- What it does: pairs of these hold the two ends of a lift cylinder, one pair on a fixed wall and one pair, turned over, on the rising fork frame.
- Datum: pin axis.
- Pin 25 mm; the cylinder's eye is 43 wide and 48 in diameter, in a gap of 45 between the pair.
- The plate that carries it lies 46 to one side of the pin, and is 12 thick on the wall and 10 on the fork frame. A slot in it, 12.2 wide and 46.2 long with corners of 3, takes a tab; its middle lies 44 from the pin, on the side that the force points to. The opposite plate moves past 46 to the other side.
- On the fork frame, a cross plate lies 113 from the pin, on the side that the force points to.
- At the wall, the opposite plate carries a bracket, 65 wide and in line with the pair, that stands out to 14 from the pin. At full lift its top comes up to 58 below the pin.
- Load: 28 kN per pair at the relief valve's setting, always pushing away from the cylinder.
- Indoors, oily.
- Quantity: 800 a year.

Each lug takes half of 28 kN, so a 12 mm plate bears 14,000 / (25 x 12) = 47 MPa in its pin hole. S355 carries that with ease. The force always points away from the cylinder, so the metal goes there: the lug runs 113 that way along its carrier, and only 25 the other way. At the root, 138 long, bending is 14,000 x 46 / (12 x 138² / 6) = 17 MPa.

The 113 also brings the lug up to the cross plate on the fork frame, where it gets a second weld. One shape thus serves all four places. Its nose ends 25 past the pin, which leaves 21 to the opposite plate. Beyond the nose the edge slants back toward the carrier, and must: 58 below the pin it reaches only 7 past it, so the wall's pair clears the risen bracket by 7. The outline is laser-cut, and a 40 x 10 tab sets its place for welding. The hole is reamed in line with its partner's afterwards.

CAD program (OpenSCAD, mm):

```openscad
// Cylinder lug.

$fn = 96;

PLATE_T = 12;  // thickness of the lug, and of the cross plate
TAB_L = 40;
TAB_DEPTH = 10;
LUG_TAB = 44;
HEEL_Y = 452;
BACK_T = 10;
BACK_Y = HEEL_Y - BACK_T;
BACK_TOP = 860;
PIN_D = 25;
LEAD_IN = 0.5;
CYLINDER_Y = 396;
CYLINDER_Z = 400;
CYLINDER_L = 335;
LUG_H = BACK_TOP - PLATE_T - CYLINDER_Z - CYLINDER_L;

reach = BACK_Y - CYLINDER_Y;
foot = 30;         // width of the lug's lower end
front = 25;        // from the pin to the front and top edges
bend_z = -14;      // where the front edge turns back to the foot
bend_r = 25;
top_r = 22;
eps = 0.01;

module outline() {
    lean = atan((front + reach - foot) / (LUG_H + bend_z));
    hull() {
        polygon([[-reach, -LUG_H], [-reach + foot, -LUG_H], [-reach, front]]);
        translate([front - bend_r, bend_z + bend_r * tan(lean / 2)])
            circle(bend_r);
        translate([front - top_r, front - top_r])
            circle(top_r);
    }
}

// Tabs that stand out from a plate's edge, at the given levels.
module tabs(edge, levels) {
    for (z = levels)
        translate([edge - TAB_DEPTH, z - TAB_L / 2])
            square([TAB_DEPTH + eps, TAB_L]);
}

// A hole through the plate, with a lead-in at both ends.
module pin_hole(d, size = LEAD_IN) {
    cylinder(d = d, h = PLATE_T + 2 * eps, center = true);
    for (side = [0, 1])
        mirror([0, 0, side])
            translate([0, 0, PLATE_T / 2 - size])
                cylinder(r1 = d / 2, r2 = d / 2 + size + eps, h = size + eps);
}

module cylinder_lug() {  // the pin is the origin
    rotate([90, 0, 90])
        difference() {
            linear_extrude(height = PLATE_T, center = true)
                union() {
                    outline();
                    tabs(-reach, [-LUG_TAB]);
                }
            pin_hole(PIN_D);
        }
}

cylinder_lug();
```
